We need the stationary main contact for one pole of a 2500 A, 690 V air circuit breaker. It sits on the end face of a copper bar, 60 mm wide and 20 mm high; take the middle of that face as datum.

Eight sprung fingers land on it side by side. Their silver-nickel tips are 5.6 wide and 9 high, centred at mid-height and at 4.7, 10.9, 20.3 and 26.5 mm to each side. When closed, they bear in a plane 2.5 mm in front of the bar. They rock a little in height as they press on, each with 98 N.

The contact carries 2500 A continuously, and a 65 kA fault until the breaker opens. It must not weld to the tips. Separate arcing contacts above it part last and take the arc. Life is 15,000 operations, indoors up to 40 °C. Yearly need: 60,000.

Eight tips share one landing, so I make one plate for all of them, with a single joint to the bar. Its face is silver-tin oxide: silver for a low contact resistance, and an oxide unlike the tips' nickel, so that the two don't weld together under a fault.

The plate is 59.4 wide. That covers the outermost tips, whose edges lie 29.3 from the middle, and stays 0.3 inside the bar's edges. It is 14 high, which leaves 2.5 above and below the 9 mm tips for their rocking and for tolerances. Covering the bar's full 20 would take 43% more silver for no more contact. The thickness of 2.5 fills the space up to the tips' plane.

It is brazed on over its whole back, about 59.4 × 14 = 830 mm², so the joint carries 2500/830 = 3 A/mm². Silver and oxide don't alloy in a melt, so the plate is pressed from powder and sintered, with 0.5 radii at its corners. Braze hardly wets silver-tin oxide, so with a plate of it right through the joint could fail. The rear 0.3 of the 2.5 is therefore fine silver, pressed and sintered together with the rest, which leaves 2.2 of silver-tin oxide under the tips.

CAD program (FreeCAD, mm):

```python
"""Fixed contact."""

import FreeCAD as App
import Part
from FreeCAD import Vector

CONTACT_T = 2.5  # the rear 0.3 of it, from Z = 0, is fine silver for the braze
FINGERS = 8
FINGER_T = 6
FINGER_PLAY = 0.2
PARTITION = 3
PAIR_SLOT = 2 * FINGER_T + 3 * FINGER_PLAY  # the fingers stand in pairs between the carrier's partitions
PAIRS_X = [(k - 1.5) * (PAIR_SLOT + PARTITION) for k in range(FINGERS // 2)]
FINGERS_HALF = PAIRS_X[-1] + PAIR_SLOT / 2

blank = Part.makeBox(2 * FINGERS_HALF, 14, CONTACT_T, Vector(-FINGERS_HALF, -7, 0))
corners = [e for e in blank.Edges if abs(e.CenterOfMass.z - CONTACT_T / 2) < 1e-6]

result = blank.makeFillet(0.5, corners)
Part.show(result)
```
